- Upright rib in the left side of a disc-shaped wing 2.45 m across. It holds both skins in shape and passes lift to two shelves.
- Datum: disc centre; z up. The rib stands 640 mm out from the craft's middle.
- Inside of the skins, from the disc's middle plane (belly / back):

| z | Belly | Back |
|---|---|---|
| -900 | 41 | 31 |
| -450 | 113 | 72 |
| 0 | 155 | 99 |
| 450 | 161 | 111 |
| 900 | 102 | 79 |

- The skins are thin aluminium, 0.6 mm on the belly and 0.8 mm on the back.
- A rim ring, 3 thick and of radius 1,203 to 1,227, crosses both ends in the middle plane.
- The shelves meet the cabin side at z = -49 and 303.
- Lift: 2,700 N at 3 g.
- Every gram counts. Six a year.

The rib is 1 mm 5052-H32, which bends without cracking and welds to the shelves. It is cut by laser and needs no form tool.

Each skin is glued to 15 bent tabs, 90 mm long, with gaps between them. A continuous flange would have to shrink round the curve, and would wrinkle; short tabs are straight bends, each folded to the skin's own slope. If this rib took all the lift, 2,700 N over 15 × 90 × 15.5 mm would load the glue with 0.13 MPa.

Seven round holes of 100 to 200 mm save weight. The highest stress is at the 160 mm hole at z = -185. With the lift spread evenly along the rib, 473 N m over about 5,500 mm³ gives 86 MPa in bending, and the sheet yields at about 190. The least margin is at the lower shelf, where the weld softens the sheet to a yield of about 90, or 65 at worst: 636 N m over about 9,900 mm³ gives 64 MPa there. It holds, but with next to nothing to spare in the softest sheet.

A 3.2 mm slot at each end takes the rim ring.

The model, in build123d:

```python
"""Inner rib left, drawn lying flat: x points to the belly, y up and z to the cabin.

The origin is level with the disc's centre, on the rib's outer face, 641 out from the craft's middle.
"""

import math
from build123d import *

HOOP_W = 30
HOOP_Y = 395
WEB_Y = HOOP_Y + HOOP_W / 2
WEB = 1.5
ROOT_Y = WEB_Y + WEB
DISC_R = 1226
LOBE_BELLY, LOBE_BACK = (85, 225, 325, 285, 475), (105, 115, 200, 180, 400)  # fullness from tail to crown
LOBE_OUTER, LOBE_BLEND, LOBE_SUNK = 0.47, 250, 0.06  # the lobe thins to this share over this span; the rim is cut this far up
RIM, RIM_R, RIM_W = 3, 1227, 24
RIB, RIB_Y = 1, (640, 900)
RIB_HOLES = {640: [(17, 860, 110), (20, 675, 170), (25, 455, 190), (28, 130, 200), (26, -185, 160), (22, -400, 130), (17, -590, 100)],
             900: [(14, 520, 90), (16, 370, 110), (18, 210, 110), (18, 50, 110), (16, -110, 100), (14, -260, 90)]}
TAB, TAB_BEND, TAB_GLUE = 18, 1.5, 0.1  # ribs and spars meet the skins with bent tabs
TAB_FLAT = TAB - TAB_BEND - RIB
RIB_TAB_L, RIB_TAB_PITCH, RIB_TAB_Z, RIB_TABS = 90, 117, 9, {640: 7, 900: 5}  # tabs on each side of the middle one


def way(angle):
    return Vector(math.cos(angle), math.sin(angle))


def bent_strip(corners, thickness, radius):
    """The section of a bent sheet along the corners of its middle line."""
    with BuildSketch() as strip:
        with BuildLine():
            FilletPolyline(*corners, radius=radius + thickness / 2)
        trace(line_width=thickness)
    return strip.sketch


def lobe_depth(y, z, rows):
    """How far the inside of a lobe's skin stands off the disc's middle plane."""
    t, n = (1 + z / DISC_R) / 2, len(rows) - 1
    fullness = sum(math.comb(n, i) * t ** i * (1 - t) ** (n - i) * row for i, row in enumerate(rows))
    blend = LOBE_OUTER + (1 - LOBE_OUTER) * math.exp((ROOT_Y - y) / LOBE_BLEND)
    return RIM / 2 + fullness * blend * (math.sqrt(max(1 - (y * y + z * z) / DISC_R ** 2, 0)) - LOBE_SUNK)


FACES = ((1, LOBE_BELLY), (-1, LOBE_BACK))


def skin_tabs(face, spans, depth):
    """The tabs along one edge of a plate: both ends of the line where the bend starts, the way out, and the angle.
    depth(u, w) is the skin's place at u along the edge, and w off the plate."""
    tabs = []
    for a, b in spans:
        clear = TAB_GLUE + max((depth(a, 0) + depth(b, 0)) / 2 - depth((a + b) / 2, 0), 0)
        first, last = (Vector(face * (depth(u, 0) - clear), u) for u in (a, b))
        out = (last - first).normalized().cross(Vector(0, 0, face))
        angle = math.ceil(math.degrees(math.atan2(TAB, min(depth(u, TAB) - depth(u, 0) for u in (a, b)) * abs(out.X))))
        back = out * (TAB_BEND + RIB) * math.tan(math.radians(angle) / 2)
        tabs.append((first - back, last - back, out, angle))
    return tabs


def bent_tab(first, last, out, angle):
    reach = (TAB_BEND + RIB / 2) * math.tan(math.radians(angle) / 2)
    corner = Vector(reach, RIB / 2)
    section = bent_strip([(-3, RIB / 2), corner, corner + way(math.radians(angle)) * (reach + TAB_FLAT)], RIB, TAB_BEND)
    with BuildPart() as tab:
        with BuildSketch(Plane((first + last) / 2, out, out.cross(Vector(0, 0, 1)))):
            add(section)
        extrude(amount=(last - first).length / 2, both=True)
    return tab.part


def tabbed(plate, tabs, upward):
    """A flat plate with all its tabs bent up, or all bent down."""
    bent = [bent_tab(*tab) for tab in tabs]
    with BuildPart() as part:
        with BuildSketch():
            add(plate)
        extrude(amount=RIB)
        add(bent)
        if not upward:
            mirror(about=Plane.XY.offset(RIB / 2), mode=Mode.REPLACE)
    return part.part


def rib_plate(y):
    """The flat part of a rib, and its tabs, which point to the cabin."""
    edge, tabs, outline = y + RIB, [], []
    half, slot = math.sqrt(DISC_R ** 2 * (1 - LOBE_SUNK ** 2) - edge ** 2) - 4, math.sqrt((RIM_R - RIM_W) ** 2 - edge ** 2)
    spans = [tuple(RIB_TAB_Z + k * RIB_TAB_PITCH + j * RIB_TAB_L / 2 for j in (-1, 1)) for k in range(-RIB_TABS[y], RIB_TABS[y] + 1)]
    for face, rows in FACES:
        row = skin_tabs(face, spans, lambda z, w: lobe_depth(edge - w, z, rows))
        tips = [[(face * (lobe_depth(edge, z, rows) - inset), z) for z, inset in ((k * (half - 90), 3), (k * (half - 35), 2), (k * half, 0.5))] for k in (-1, 1)]
        outline += (tips[0][::-1] + [(p.X, p.Y) for tab in row for p in tab[:2]] + tips[1])[::face]
        tabs += row
    with BuildSketch() as plate:
        Polygon(*outline, align=None)
        with GridLocations(0, 2 * half, 1, 2):
            Rectangle(RIM + 0.2, 2 * (half - slot), mode=Mode.SUBTRACT)  # for the rim former
        for x, z, d in RIB_HOLES[y]:
            with Locations((x, z)):
                Circle(d / 2, mode=Mode.SUBTRACT)
    return plate.sketch, tabs


result = tabbed(*rib_plate(RIB_Y[0]), True)
```
